Inside a vacuum filler, four flat walls keep a woven bulk bag square while powder is drawn in. Please design the face that touches the bag.

Behind it stand six upright steel tubes, each 30 mm wide, at 160 mm pitch about the wall's centre line. They are 1200 long and end on cross bars at top and bottom, so the face has that height. Neighbouring walls limit its width to 1000. The filled bag is 1150 high.

Pressure from the bag can reach 0.3 bar. Air leaves through the cloth over its whole surface and has to get away behind the wall. The face is in contact with packaging for powders, so nothing may flake or rust. We need 80 a year.

Bare stainless 304 settles the flaking and rust. The tubes do the long-span work, so the sheet only has to bridge the 130 mm between them. At 0.3 bar a strip 1 mm wide sees 0.03 x 130² / 12 = 42 N mm at the tubes. With 3 mm of thickness that is 28 MPa, far below 210.

The width is 860: the outer tubes end at 830, which leaves 15 mm on each side for a weld.

For the air I cut 45 holes of 25 mm, in five columns and nine rows. The columns lie midway between the tubes, so no hole is blocked and none weakens the sheet where it bends most. Rows at 130 mm spread them over the height. A laser cuts outline and holes in one run, and the sheet stays flat. It also leaves sharp edges: they can cut the bag's threads, and burrs can break off. So all edges are deburred before the tubes are welded on, and those of the holes and the outline on the bag's side are rounded to 0.5 mm.

The part in build123d (millimetres):

```python
"""Mould sheet."""

import functools
from build123d import *

MOULD_SHEET = (860, 1200, 3)
MOULD_TUBES = 6
MOULD_PITCH = 160
MOULD_EDGE_R = 0.5  # on the bag's side
STAINLESS = "stainless steel 304"
PIECES = {}


def listed(function, entry):
    """Enters a piece in PIECES under its function's name, and builds it once."""
    name = function.__name__.removeprefix("make_").replace("_", " ").capitalize()
    PIECES[name] = entry

    @functools.cache
    @functools.wraps(function)
    def build():
        part = function()
        part.label = name
        return part
    return build


def made(material, finish, **more):
    return lambda function: listed(function, {"folder": function.__name__.removeprefix("make_"), "material": material, "finish": finish, **more})


def row(count, pitch):
    return [(k - (count - 1) / 2) * pitch for k in range(count)]


def plate(along_x, along_y, thickness, holes=(), cuts=()):
    """A plate about z = 0. A side is a length about the origin, or (from, to). holes: (d, points); cuts: (width, height, points)."""
    (x0, x1), (y0, y1) = (side if isinstance(side, tuple) else (-side / 2, side / 2) for side in (along_x, along_y))
    with BuildPart() as piece:
        with BuildSketch():
            with Locations((x0, y0)):
                Rectangle(x1 - x0, y1 - y0, align=Align.MIN)
            for d, points in holes:
                with Locations(*points):
                    Circle(d / 2, mode=Mode.SUBTRACT)
            for width, height, points in cuts:
                with Locations(*points):
                    Rectangle(width, height, mode=Mode.SUBTRACT)
        extrude(amount=thickness / 2, both=True)
    return piece.part


@made(STAINLESS, "stainless steel")
def make_mould_sheet():
    """The bag presses on the lower face, whose edges are rounded; all others are deburred."""
    with BuildPart() as piece:
        add(plate(*MOULD_SHEET, holes=[(25, [(x, y) for x in row(MOULD_TUBES - 1, MOULD_PITCH) for y in row(9, 130)])]))
        fillet(piece.edges().group_by(Axis.Z)[0], MOULD_EDGE_R)
    return piece.part


result = make_mould_sheet()
```
